The right front wheel of our mining loader throws rock at the hinge and at the oil tank behind it. We need a guard over and behind it, 120 a year.

Measure from the wheel's centre, and sideways from the machine's middle. The tyre has a radius of 965 mm and covers 715 to 1,475 mm sideways. The wheel neither steers nor springs against the frame. The frame's upright wall, at 530 mm, carries the guard and ends 355 mm ahead of the centre. Its top edge slopes from 1,095 mm above the centre, at 315 mm behind it, down to 1,055 mm at the front end, where the corner is rounded by 100 mm. Two gussets behind the guard, 165 mm below and 135 mm above the centre, reach 480 mm out from the wall.

When the machine bends, the rear half comes close, so stay within 1,150 mm behind the centre. The outer side scrapes tunnel walls: nothing rigid beyond 1,300 mm. A 12 mm rubber strip will continue the guard to 1,400 mm. Fitters stand on it.

The guard hangs from one edge, takes rocks and carries a man, so it is 12 mm S355, laser-cut and bent. A rolled arc isn't needed: five flats with four bends follow the tyre. The nearest place is the upright rear leg, 78 mm from the tread, which leaves room for mud and stones.

The plate starts at the frame wall and is 690 mm wide, so it ends at 1,220 mm, short of what scrapes the walls. A 100 kg man at its outer edge bends a metre of plate with 0.7 kNm, about 29 MPa.

The rubber overlaps the outer skin by 90 mm. Six M10 threads in the plate hold it, 45 mm from the edge, so a torn strip is changed without reaching a nut on the tyre's side. The rear leg runs down to 365 mm below the wheel's centre, past both gussets, which stiffen it.

The roof falls 50 mm to its front end, to 1,035 mm above the centre at the outer skin. The underside of a level roof would lie 1,073 mm above the centre, so its front 300 mm would pass over the wall's sloping top edge, 18 mm clear at the front even before the corner rounds off, and couldn't be welded there. The slope still leaves 82 mm over the tread, and only the last 40 mm or so, at the rounded corner, stays free of the wall.

Fitters stand on the roof, 2 m above the ground, and smooth plate would be slippery when wet or muddy. So the roof gets a gritted anti-slip coating from the wall to the rubber. It goes on after welding and painting, and is renewed when it wears smooth.

The model, in CadQuery:

```python
"""Right mudguard.

The origin lies on the ground under the steering hinge: x to the tail, y to the right, z up. The wheel's centre is at x = -1875, z = 965.
After welding and painting, the roof gets a gritted anti-slip coating from the frame's wall to the rubber.
"""

import cadquery as cq

FRAME_T = 50
OUTER_Y = 480
# The roof falls to the front, so that it stays below the top edge of the frame's wall and can be welded to it.
FRONT_GUARD = ((-820, 600), (-820, 1150, 100), (-870, 1480, 100), (-1090, 1780, 100), (-1590, 2050, 100), (-2230, 2000))
GUARD_Y, FLAP_Y, MUD_T = 1220, (1130, 1400), 12

FRAME_Y = OUTER_Y + FRAME_T
# Leg of the guard, and distance along it
FLAP_BOLTS = ((0, 60), (0, 400), (2, 180), (3, 280), (4, 150), (4, 560))

# The section: the outer skin, and the inner one MUD_T to the left of it
outer = [cq.Vector(c[0], c[1]) for c in FRONT_GUARD]
ways = [(b - a).normalized() for a, b in zip(outer, outer[1:])]
inward = [cq.Vector(0, 0, 1).cross(way) for way in ways]
inner = [
    p + (m + n) * (MUD_T / (1 + m.dot(n)))
    for p, m, n in zip(outer, inward[:1] + inward, inward + inward[-1:])
]

part = (
    cq.Workplane("XZ", origin=(0, GUARD_Y, 0))
    .polyline(outer + inner[::-1])
    .close()
    .extrude(GUARD_Y - FRAME_Y)
)

# Bends, with the inner radius given in the path
middle_y = (FRAME_Y + GUARD_Y) / 2
for corner, p, q in list(zip(FRONT_GUARD, outer, inner))[1:-1]:
    for point, radius in ((p, corner[2] + MUD_T), (q, corner[2])):
        edge = cq.selectors.NearestToPointSelector((point.x, middle_y, point.y))
        part = part.edges(edge).fillet(radius)

# Holes under the bolts of the rubber flap
for k, s in FLAP_BOLTS:
    at, way = outer[k] + ways[k] * s, ways[k]
    skin = cq.Plane(
        origin=(at.x, (FLAP_Y[0] + GUARD_Y) / 2, at.y),
        xDir=(way.x, 0, way.y),
        normal=(way.y, 0, -way.x),
    )
    part = part.cut(cq.Workplane(skin).workplane(offset=1).circle(10 / 2).extrude(-(MUD_T + 2)))

result = part
```
